- Encloses the battery under a toy quadcopter and gives the aircraft its two rear feet.
- Datum: the joint with the ABS base, closed for life; x aft from the pack's front, z toward the ground.
- Base outline: 34 mm wide, 78 mm long, rounded at the tail.
- Cell: 25 mm wide, x = 14 to 69, reaching z = 7.8; it must have room to swell.
- Circuit board: upper face at z = 2.7, to be kept from lifting, as must the latch, whose bridge lies at x = 70.4 to 71.9 with its top at z = 3.9.
- Openings: supply blades at the front, in the middle, up to z = 6; USB Micro-B at the front, y = -9.4; a squeeze tab on each side, x = 43.1 to 51.9, 3.9 mm high.
- The nose ahead is flush at z = 9.6. The ground lies at 11.9, where a nose foot already stands.
- Hand force: 50 N, aft or outward. 100,000 a year.

Being flush with the nose fixes the outer height at 9.6 mm. A 1 mm roof leaves 0.8 mm over the cell for swelling. ABS matches the base, so the two weld, and the walls lean 2 degrees to leave the mould.

All openings are notches that run out at the rim. The core shuts them off directly, and no slide is needed.

Two feet, 12.3 mm long and 1.6 mm wide, stand 2.3 mm proud to reach the ground. They are 62.9 mm from the front and 12.9 mm to each side, so with the nose foot the aircraft stands on three points. Their edges are rounded.

Ribs inside do the work of screws. One at each side ends 0.2 mm over the circuit board, and one across the tail ends 0.2 mm over the latch's bridge. Closing the pack therefore traps both. The long roof edges have a 3.2 mm radius.

The part in CadQuery (millimetres):

```python
"""Battery cover. Here the joint with the base lies at z = 33.1 and the pack's front at x = -19.3; x still runs aft and z toward the ground."""

import math
import cadquery as cq

WALL = 1
DRAFT = 1
Z_BELLY = 42.7
Z_SKID = 45
BODY_HALF = 17
BELLY_EDGE_R = 3.2
BELLY_DRAFT = 2
PACK_FRONT, PACK_TAIL = -19.3, [(52.5, BODY_HALF), (58, 10.8), (59.2, 0)]
Z_PACK = 32.1
Z_PACK_IN = Z_PACK + WALL
TAB_X, TAB_H, TAB_OUT = (23.8, 32.6), 3.9, 19
SKID_AT = (43.6, 12.9)
SKID_L = 12.3
SKID_W = 1.6
SKID_RAKE = 1.8
SKID_EDGE_R = 0.3
SILL_Y = 15.6
LATCH_REAR = 52.6
PACK_BOARD_T, PACK_BOARD_X, Z_PACK_BOARD = 0.8, -12.3, 35
PACK_PEG = (3.7, 13.5)
USB_Y = -9.4
Z_BLADES = 37.9


def both_sides(points):
    """An outline from its half at +y, listed along x."""
    return [*[(x, -y) for x, y in points], *[(x, y) for x, y in reversed(points) if y]]


def block(xs, ys, zs):
    """A box between two values on each axis."""
    size = [v[1] - v[0] for v in (xs, ys, zs)]
    return cq.Workplane("XY").box(*size, centered=False).translate((xs[0], ys[0], zs[0]))


def post(d, z0, z1, at=(0, 0), draft=DRAFT):
    """A round post or core pin that is d across at z0 and narrows toward z1."""
    height = abs(z1 - z0)
    shrink = height * math.tan(math.radians(draft))
    cone = cq.Solid.makeCone(d / 2, d / 2 - shrink, height, cq.Vector(*at, z0), cq.Vector(0, 0, z1 - z0))
    return cq.Workplane(obj=cone)


def rib(xs, ys, z0, z1, draft=DRAFT):
    """A rib or core blade with its root at z0, which narrows toward z1."""
    root = cq.Plane(origin=(sum(xs) / 2, sum(ys) / 2, z0), xDir=(1, 0, 0), normal=(0, 0, z1 - z0))
    return cq.Workplane(root).rect(xs[1] - xs[0], ys[1] - ys[0]).extrude(abs(z1 - z0), taper=draft)


def pair(shape):
    """The shape and its mirror image on the other side of the aircraft."""
    return [shape, shape.mirror("XZ")]


def skid(length, rake=0.1, corners=(1.2, 1.2)):
    """A low rib to land on, along x."""
    side = [(-length / 2, Z_BELLY - 0.6), (rake - length / 2, Z_SKID), (length / 2 - 0.1, Z_SKID), (length / 2, Z_BELLY - 0.6)]
    return (
        cq.Workplane("XZ", origin=(0, SKID_W / 2, 0))
        .polyline(side)
        .close()
        .extrude(SKID_W)
        .faces(">Z")
        .edges("<X")
        .fillet(corners[0])
        .faces(">Z")
        .edges(">X")
        .fillet(corners[1])
        .edges()
        .filter(lambda e: abs(e.Center().y) > 0.1 and e.Center().z > Z_BELLY - 0.5)
        .fillet(SKID_EDGE_R)
    )


def pack_plan(inset):
    outline = both_sides([(PACK_FRONT, BODY_HALF), *PACK_TAIL])
    wire = cq.Workplane("XY").polyline(outline).close().offset2D(-inset, "intersection").val()
    face = cq.Face.makeFromWires(wire)
    face = face.fillet2D(6 - inset, [v for v in face.Vertices() if v.X > 0 and abs(v.Y) > 1])
    face = face.fillet2D(30 - inset, [v for v in face.Vertices() if v.X > 0 and abs(v.Y) < 1])
    return face.outerWire()


def pack_skin(inset):
    low = Z_PACK_IN - 0.5 * bool(inset)
    sections = [
        pack_plan(inset + (z - Z_PACK) * math.tan(math.radians(BELLY_DRAFT))).moved(cq.Location((0, 0, z)))
        for z in (low, Z_BELLY - inset)
    ]
    return (
        cq.Workplane(obj=cq.Solid.makeLoft(sections, True))
        .faces(">Z")
        .edges()
        .filter(lambda e: e.Center().x > PACK_FRONT + 3)
        .fillet(BELLY_EDGE_R - inset)
    )


def pack_ports():
    """The cover's notches: blades, USB Micro-B charging socket and both tabs."""
    front = (PACK_FRONT - 1, PACK_FRONT + 1.6)
    tab = block((TAB_X[0] - 0.4, TAB_X[1] + 0.4), (SILL_Y - 0.2, TAB_OUT), (Z_PACK, Z_PACK_IN + TAB_H + 0.3))
    return [
        block(front, (-3, 3), (Z_PACK, Z_BLADES + 1.5)),
        block(front, (USB_Y - 4.3, USB_Y + 4.3), (Z_PACK, Z_PACK_BOARD + 4.1)),
        *pair(tab),
    ]


def make_battery_cover():
    cover = pack_skin(0)
    for s in pair(skid(SKID_L, SKID_RAKE, (2.5, 0.4)).translate((*SKID_AT, 0))):
        cover = cover.union(s)
    for s in [pack_skin(WALL), *pack_ports(), post(1.8, Z_BELLY, Z_BELLY - 0.2, (20, 0))]:
        cover = cover.cut(s)
    x, y = PACK_BOARD_X + PACK_PEG[0], PACK_PEG[1]
    hold = rib((x - 0.6, x + 0.6), (y - 1.5, BODY_HALF), Z_BELLY, Z_PACK_BOARD + PACK_BOARD_T + 0.2, 0.5).intersect(pack_skin(WALL / 2))
    for s in pair(hold):  # they hold the board down
        cover = cover.union(s)
    latch_rib = rib((LATCH_REAR - 1.1, LATCH_REAR - 0.1), (-8, 8), Z_BELLY - WALL + 0.2, Z_PACK_IN + TAB_H + 0.2, 0.5)
    return cover.union(latch_rib)  # it holds the latch down


result = make_battery_cover()
```
